Under a hotel robot, 27 mm above the floor, the battery opening in a 4.8 mm steel base plate needs a removable lid, 1,500 a year. From the opening's middle, the opening measures 162.6 x 138.6 mm, with a belt slot 30 mm wide that reaches 73 mm out on the long sides. The base plate is solid out to 120 mm in x, but for screw holes, and has four M4 threads for the lid at (±95, ±54). The battery, 3.9 kg, rests on the lid. If the robot grounds on a sill, the lid may carry 550 N in a line across its middle. Staff take it off by hand from below, and at least 20 mm must stay free above the floor.

A flat plate takes the least height, so the lid is one laser-cut blank of mild steel. It measures 208 x 150 mm: enough to cover the belt slot by 2 mm at each end and to rest on the base plate beside the opening.

Grounding sets the thickness. The opening is 163 mm long, so 550 N in the middle gives 550 × 163 / 4 = 22,400 N mm. A section 150 mm wide and 3 mm thick has 231 mm³, hence 97 MPa. With 1.9 mm sheet it would be 248 MPa, and the lid would stay bent.

Four 4.5 mm holes at (±95, ±54) suit M4 button heads, which end 22 mm above the floor. The corners have a 14 mm radius. The blank is tumbled, because hands hold its edges, and then powder coated against wet floors.

The part in CadQuery (millimetres):

```python
"""Battery hatch."""

import cadquery as cq

DECK = 3.04
CLEAR = {3: 3.4, 4: 4.5, 5: 5.5, 6: 6.6}  # ISO 273 medium


def corners(x, y, at=(0, 0)):
    return [(at[0] + sx * x, at[1] + sy * y) for sy in (1, -1) for sx in (1, -1)]


HATCH, HATCH_SCREWS = (208, 150), corners(95, 54)


hatch = (
    cq.Workplane("XY")
    .rect(*HATCH)
    .extrude(DECK)
    .edges("|Z")
    .fillet(14)
    .faces(">Z")
    .workplane(origin=(0, 0, DECK))
    .pushPoints(HATCH_SCREWS)
    .hole(CLEAR[4])
)

result = hatch
```
